On three sides of a drone's obstacle sensor, an infrared emitter looks out through a round hole. A small cap has to fill that hole and let the light out.

- Hole: 5.35 mm across, in a 1.1 mm ABS wall. It is split across its middle, so the cap can be laid in before the housing closes.
- Emitter: 3 mm across, 940 nm. Its tip ends 1.2 mm inside the wall's outer face, on the hole's axis, and its own 3.8 mm flange begins 3.6 mm behind the tip.
- The cap may stand slightly proud, must look dark, and must not come out when pulled or be lost if its glue fails.
- Yearly need: 600,000.

The cap is round, moulded in polycarbonate dyed black but clear to infrared. A body of 5.2 mm leaves 0.15 mm in the hole for glue.

Since the hole opens in halves, the cap can carry a flange on the inside: 6.2 mm across and 1 mm thick, too wide to pass through the hole even if the glue lets go.

From behind, a 3.2 mm bore takes the emitter's tip. It keeps the two in line and leads the light straight out. The front is 1.2 mm thick; with the face 0.3 mm proud of the wall, the tip stays 0.3 mm clear of it. A ring groove 0.3 mm deep makes the face look like a lens.

The whole cap is 3.6 mm long, so it ends well before the emitter's flange.

The model, in FreeCAD:

```python
"""Sensor eye. Z points outward along the hole's axis; z = 0 is the cap's front face, 0.3 mm outside the wall's outer face."""

import FreeCAD as App
import Part
from FreeCAD import Vector

EYE_D = 5.2
EYE_LENGTH = 3.6
EMITTER_D = 3

r, bore = EYE_D / 2, EMITTER_D / 2 + 0.1
points = [(0, -1.2), (bore, -1.2), (bore, -EYE_LENGTH), (r + 0.5, -EYE_LENGTH), (r + 0.5, 1 - EYE_LENGTH), (r, 1 - EYE_LENGTH), (r, -0.2), (r - 0.2, 0), (r - 0.7, 0), (r - 1, -0.3), (0.8, 0), (0, 0)]
profile = Part.Face(Part.makePolygon([Vector(x, 0, z) for x, z in points + points[:1]]))
eye = profile.revolve(Vector(0, 0, 0), Vector(0, 0, 1), 360)

result = eye
Part.show(result)
```
